A hand trainer carries each digit in a saddle on two thin side plates. Cross pins hold the saddle under the finger and tie the plates together.

- Plates: 6061 aluminium, 1.5 mm thick. The pin must keep them 5.8 mm apart. The holes in them are ours to size and can be reamed.
- Saddle: plastic, 5.7 mm wide between the plates, with 3.15 mm holes. The front hole of a finger's saddle is a slot of that width, 0.6 mm longer along the finger, for the scatter of the printed pitch.
- Other parts pass close outside the plates, so nothing may stand out.
- One pin may have to take the full 50 N of a finger.
- The joint isn't opened in service.
- Eleven go into each trainer, 1,100 a year.

One pin has to hold the saddle and set the plates' distance, so it gets shoulders. The middle is 3 mm across and 5.8 mm long, and both plates are pressed home against it. No separate spacer or screw is needed.

The ends are 2 mm across, which leaves a 0.5 mm step for each plate to stand on. They press into holes reamed to 1.98 mm. Over its ends the pin measures 8.8 mm, exactly the two plates and the gap, so it finishes flush. Chamfers of 0.2 mm start it in the holes.

It is turned from stainless steel 303, which machines cleanly, and ground where it is pressed. At 50 N each end carries 25 N in shear, 25 / 3.14 = 8 MPa. The 3 mm middle leaves 0.15 mm of play in the saddle's round holes and across its slot.

The model, in build123d:

```python
"""Saddle pin."""

from build123d import *

ROLLER_W = 4
PIN_D = 3
SMALL_PIN_D = 2
PIN_LEAD = 0.2
THRUST_T = 0.6
THRUST_HUB = 0.3
CHEEK_T = 1.5
CHEEK_GAP = ROLLER_W + 2 * (THRUST_T + THRUST_HUB)
CHEEK_OUT = CHEEK_GAP / 2 + CHEEK_T
middle = PIN_D
end = SMALL_PIN_D

with BuildPart() as part:
    Cylinder(end / 2, 2 * CHEEK_OUT)
    chamfer(part.edges().filter_by(GeomType.CIRCLE), PIN_LEAD)
    Cylinder(middle / 2, CHEEK_GAP)

result = part.part
```
